Lower half of a round housing for a satellite receiver with compass, on top of a quadcopter's mast. The housing itself must not disturb the compass. Datum: centre of the rim plane, y aft, z up.

- Upper half: 50 mm across at the rim, held by three 1.7 mm screws from below, on a 17 mm radius at 30°, 150° and 270°. They also pass through the receiver. A lip on it, up to 46.8 mm across, reaches 0.8 mm down inside the rim, and a tongue 2.6 mm wide closes the lead's way out from above, down to z = -1.8.
- Receiver board: 42 mm across, from z = -1 to 0. Parts under it reach z = -4.2.
- Mast: flat head of 20 x 20 mm, centred at (0, 1), with M2 threads at (±3.5, 4), screwed from inside.
- Lead: 2.8 mm thick, leaves aft at z = -3.2. Its plugs are already fitted and are wider than the lead. A pull on it must not reach the socket.

Dry outdoor use; 200 a year.

The compass rules out a steel shell, and the shape has bosses, jaws and a curved wall in one piece, so I sinter it in PA12 without supports.

The dish is 7.5 mm deep. Its floor is 2.7 mm thick where it bolts to the mast, and the wall thins to 1.4 mm at the rim. The floor's top lies at z = -4.8, which leaves 0.6 mm under the receiver's tallest part.

Three 5.6 mm bosses hold the board at z = -1. Counterbores from below bring the screw heads up to z = -3, so that short screws reach the upper half.

The lead can't be threaded through a hole, because its plugs are on. The notch is therefore open at the top, and the lead is laid in from above. At the rim it is 3.2 mm wide. Further in, two jaws leave only 2.4 mm for the 2.8 mm lead, and this squeeze helps to take the pull. It can't be relied on alone: sintering holds the gap to about ±0.3 mm, so the squeeze may be only 0.1 mm, and a pull would then reach the socket. So I also have the lead glued into the jaws, over their full 3 mm, with a flexible glue that bonds to its jacket. Even on half the lead's girth that is 4.4 x 3 = 13 mm², which at 1 MPa holds about 13 N. The glue goes into the jaws before the lead and the receiver, whose board then covers them.

Aft of the jaws, from y = 18.5, the notch goes right through the underside. A bottom at z = -4.8, just under the lead, would leave too thin a skin: the underside slopes up to meet it, so at y = 21 only 0.2 mm would be left, where sintered PA12 needs about 0.8 mm. In the jaws, the floor under the lead is still 1.4 mm thick at its thinnest.

CAD program (build123d, mm):

```python
"""Antenna dish. The lower shell; z = 0 is the rim. The lead is laid in from above with its plugs on, and pressed and glued between two jaws that take its pull."""

import math
from build123d import *

M2_CLEAR = 2.4
DISC_D = 50
DISH_H = 7.5
DISC_WALL = 1.4
DISC_SCREW_R, DISH_SCREWS = 17, [(3.5, 4), (-3.5, 4)]
MAST_HEAD = 20
DOWN = (Align.CENTER, Align.CENTER, Align.MAX)
DISC_SCREWS = [(DISC_SCREW_R * math.cos(math.radians(a)), DISC_SCREW_R * math.sin(math.radians(a))) for a in (30, 150, 270)]
DISH_FLOOR, GNSS_T, GNSS_LEAD_Z, GNSS_LEAD_D, GNSS_PLAY, GNSS_GRIP_Y = 2.7, 1, -3.2, 2.8, 0.4, 17

r, flat = DISC_D / 2, MAST_HEAD / 2 + 3
with BuildPart() as dish:
    with BuildSketch(Plane.XZ):
        with BuildLine():
            Polyline((r, 0), (r - DISC_WALL, 0), (r - DISC_WALL - 0.4, -1.6), (r - 4.5, -3.6), (flat, DISH_FLOOR - DISH_H - 0.6), (flat - 2, DISH_FLOOR - DISH_H),
                     (0, DISH_FLOOR - DISH_H), (0, -DISH_H), (flat, -DISH_H), (r - 4, -5))
            ThreePointArc((r - 4, -5), (r - 1.1, -3.1), (r, 0))
        make_face()
    revolve(axis=Axis.Z)
    with Locations(*((x, y, -GNSS_T) for x, y in DISC_SCREWS)):
        Cylinder(2.8, 4.2, align=DOWN)
    with Locations(*(Plane((x, y, -DISH_H), z_dir=(0, 0, -1)) for x, y in DISC_SCREWS)):
        CounterBoreHole(1, 1.8, DISH_H - 3)
    with Locations(*DISH_SCREWS):
        Hole(M2_CLEAR / 2)
    with Locations((0, GNSS_GRIP_Y, -GNSS_T - 0.3)):
        Box(7, 3, 3.8, align=DOWN)
    # Aft of the jaws the notch goes right through the underside: a skin under the lead would be too thin to sinter
    for width, y, depth in ((GNSS_LEAD_D - GNSS_PLAY, GNSS_GRIP_Y - 4, -GNSS_LEAD_Z), (GNSS_LEAD_D + GNSS_PLAY, GNSS_GRIP_Y + 1.5, DISH_H)):
        with BuildSketch(Plane.XZ.offset(-y)):
            SlotCenterToCenter(2 * depth, width, rotation=90)
        extrude(amount=y - r, mode=Mode.SUBTRACT)

result = dish.part
```
